The squeegee of a floor scrubber rocks sideways to follow the floor. This part is the axle it rocks on. It points backward from the end of a lifting arm.

- Front: two steel cheeks, 8 mm thick with inner faces 40.2 mm apart, hold it. The arm between them ends 29 mm ahead of the datum, the front face of the bearing.
- Bearing: a sleeve 76 mm long with a flanged plastic bush in each end. Bore 20 E10, flanges 30 mm across and 1.5 mm thick.
- Behind it, a 28 mm washer with a 9 mm hole keeps the sleeve on, and must not clamp it.
- Motion: 4° each way.
- Loads: the raised squeegee, about 190 N, tripled by bumps, at the sleeve's middle; 1,600 N pulling backward at floor level, 92 mm below the axis, if the squeegee catches.
- Dirty water.
- 300 a year.

I turn this from one bar of duplex stainless steel 1.4462, since it runs bare in dirty water and has to be welded to the cheeks. That is done with 309L filler.

The root is a collar 40.2 mm in diameter, which just fills the gap between them. It is 25 mm long and leaves 4 mm to the arm's end. Its rear face is the shoulder for the first bush flange.

The journal is 19.94 mm in diameter, so it turns freely even in the smallest E10 bore. It is 79.2 mm long: 76 for the sleeve, 3 for two flanges and 0.2 of play. The washer therefore seats on the pin's end and cannot clamp the bushes.

Bumps bend the journal at the collar by 570 N × 40 mm = 23 N m, or 29 MPa. The backward pull goes into an M8 screw in a 20 mm deep thread in the end: 1,600 / 36.6 = 44 MPa. Since it acts at the floor, it also bends the journal by 1,600 × 92 = 147 N m. That is 189 MPa, the worst case, and 1.4462 yields at 450, so the journal holds 2.4 times over.

Dirty water rules out S235: a bare journal of it rusts and seizes in its bushes. Paint is no way out, since 0.06 mm a side adds 0.12 to the diameter and the smallest bore leaves only 0.10. Plain 304 yields at about 190 MPa, which is too close. The cheeks and their welds are painted afterwards, with the pin masked from the collar's rear face to its end.

The part in CadQuery (millimetres):

```python
"""Roll pin, of duplex stainless steel 1.4462. It is drawn upright: z points backward on the machine, and z = 0 is the collar's rear face, where the bearing begins."""

import cadquery as cq

PLAY = 0.1
ROLL_SLEEVE = (32, 76)
ROLL_BUSH = (20, 23, 21.5, 30, 1.5)
ROLL_COLLAR = (40.2, 25)

ROLL_LONG = ROLL_SLEEVE[1] + 2 * (ROLL_BUSH[4] + PLAY)

(collar, long), d = ROLL_COLLAR, ROLL_BUSH[0] - 0.06
pin = (
    cq.Workplane("XY")
    .circle(collar / 2)
    .extrude(-long)
    .faces("<Z")
    .edges()
    .chamfer(0.5)
    .faces(">Z")
    .workplane()
    .circle(d / 2)
    .extrude(ROLL_LONG)
    .faces(">Z")
    .edges()
    .chamfer(1)
    .faces(">Z")
    .workplane()
    .hole(8, 20)
)

result = pin
```
